One end of an oil tank for an outdoor transformer is closed by this wall, which bears up to 0.72 bar at its foot; 120 are made a year. Taking the middle of its bottom edge as the datum, it stands on the tank's floor between side walls whose inner faces are at ±442 mm, and carries the underside of the cover's rim at 1849 mm. Outside, a full-height rib 20 mm thick backs it 51 mm to one side of the middle, and two 15 mm arms at ±355 mm, with roots from 1448 to 1833 mm up, hang a conservator from it, about 0.75 t when full and 425 mm out.

With the rib in place, the widest free panel runs from the rib's face to the side wall: 442 + 51 − 10 = 483 mm. As a strip with free ends, 8 mm plate sees 0.75 × 0.072 × 483² / 8² = 197 MPa there. At 6 mm it would be 350 MPa, right at the yield of S355. S235 would leave little over 197 MPa for the pull of the conservator's arms, so the wall is S355.

The plate is a plain rectangle, 884 × 1849 mm, that fits between the side walls and under the rim. It has no openings and no folds; rib and arms are welded to its flat outer face. Laser cutting gives straight edges for the seams without any tooling.

The upright edges are broken by 0.5 mm, as at the tank's other corners; the top and bottom edges stay square.

The model, in build123d:

```python
"""End wall, lying flat: x runs across the tank, y up and z outward. The origin is the middle of the inner face, 924.5 above the bottom edge."""

import math
from build123d import *

TANK_W = 900
WALL = 8
FLOOR_T = 15
SKID_H = 160
RIM_Z = 2024
FLOOR_Z = SKID_H + FLOOR_T
SLIP = 0.05  # tells the upright edges from the top and bottom ones, whose middles lie on x = 0
EDGE_BREAK = 0.5  # at 45 degrees, on the upright edges


def outline(corners):
    """A face through corners (x, y) or (x, y, radius)."""
    if sum(a[0] * b[1] - a[1] * b[0] for a, b in zip(corners, [*corners[1:], corners[0]])) < 0:
        corners = corners[::-1]
    with BuildSketch() as sketch:
        Polygon(*[c[:2] for c in corners], align=None)
        for radius in sorted({c[2] for c in corners if c[2:] and c[2]}):
            fillet([v for v in sketch.vertices() if any(c[2:] == (radius,) and math.dist(c[:2], (v.X, v.Y)) < 1e-4 for c in corners)], radius)
    return sketch.sketch


def oblong(length, width, radius=0, x=0):
    return [(x + i * length / 2, j * width / 2, radius) for i, j in ((-1, -1), (1, -1), (1, 1), (-1, 1))]


def plate(corners, thickness, holes=(), centred=False):
    """A flat piece on z = 0, or astride it, with holes (x, y, d)."""
    with BuildPart() as part:
        with BuildSketch(Plane.XY.offset(-thickness / 2 * centred)):
            add(outline(corners))
            for d in sorted({hole[2] for hole in holes}):
                with Locations([hole[:2] for hole in holes if hole[2] == d]):
                    Circle(d / 2, mode=Mode.SUBTRACT)
        extrude(amount=thickness)
    return part.part


def dressed(blank, free=lambda middle: True, plane=Plane.XY):
    """A plate or bar with the edges broken round both its faces that lie as this plane; free tells by its middle whether an edge is to be broken."""
    with BuildPart() as part:
        add(blank)
        chamfer([edge for face in part.faces().filter_by(plane) for edge in face.outer_wire().edges() if free(edge @ 0.5)], EDGE_BREAK)
    return part.part


height = RIM_Z - FLOOR_Z
holes = ()

result = dressed(plate(oblong(TANK_W - 2 * WALL, height), WALL, holes), lambda middle: abs(middle.X) > SLIP)
```
